A film idler swings on two steel arms through 20°, and this shaft carries both arms and turns a magnet over an angle sensor. Heights run from the carriage tray's top face: flanged plain bushes of 8 mm bore have their flanges at 1 and 561 mm, the 3 mm arms sit at 4 and 534 mm with 12.2 mm holes, the lid's top is at 567 mm, and a brass magnet carrier with a 3.94 mm spigot, 7 mm long, must seat 5 mm below the datum. The idler pulls with up to 120 N at 41 mm from the axis while a spring holds only the upper arm; 250 a year, indoors.

Because the spring acts on the upper arm alone, the shaft must carry the lower arm's half of the torque: 120 x 0.041 / 2 = 2.5 N·m over 530 mm. At 12 mm diameter it twists by 0.47°, which moves the idler's lower end 0.3 mm, and the film still runs straight.

S235 bright bar is used because the arms are welded on. Only the ends are turned, to 7.94 mm journals with 0.06 mm of clearance in the bushes. The shoulders are 559.5 mm apart, leaving 0.5 mm of end play between the flanges.

The upper journal ends level with the lid's top. The lower end has a 4 mm hole, 8 mm deep, which centres the carrier's spigot and leaves 1 mm beyond its tip for glue. Zinc plating follows welding.

The model, in FreeCAD:

```python
"""Dancer shaft. It stands upright along z; the carriage tray's top face lies at z = TRAY_H, 33 mm above the origin."""

import FreeCAD as App
import Part
from FreeCAD import Vector

TRAY_H = 33
TOP_Z, TOP_T = 595, 5
TOP = TOP_Z + TOP_T
DANCER_Z = (28, TOP)
DANCER_SHOULDERS = (TRAY_H + 1, TOP_Z - 1.5)
DANCER_D = 12
CARRIER_SPIGOT = (4, 7)

(z0, z1), (low, high), r = DANCER_Z, DANCER_SHOULDERS, DANCER_D / 2
shaft = Part.makeCylinder(r, high - low, Vector(0, 0, low)).multiFuse([
    Part.makeCone(3.5, 3.97, 0.5, Vector(0, 0, z0)),
    Part.makeCylinder(3.97, low - z0 - 0.5, Vector(0, 0, z0 + 0.5)),
    Part.makeCylinder(3.97, z1 - 0.5 - high, Vector(0, 0, high)),
    Part.makeCone(3.97, 3.5, 0.5, Vector(0, 0, z1 - 0.5)),
])

d, depth = CARRIER_SPIGOT[0], CARRIER_SPIGOT[1] + 1
shaft = shaft.cut(Part.makeCylinder(d / 2, depth, Vector(0, 0, z0)))
shaft = shaft.cut(Part.makeCone(d / 2, 0, 0.3 * d, Vector(0, 0, z0 + depth)))

result = shaft.removeSplitter()
Part.show(result)
```
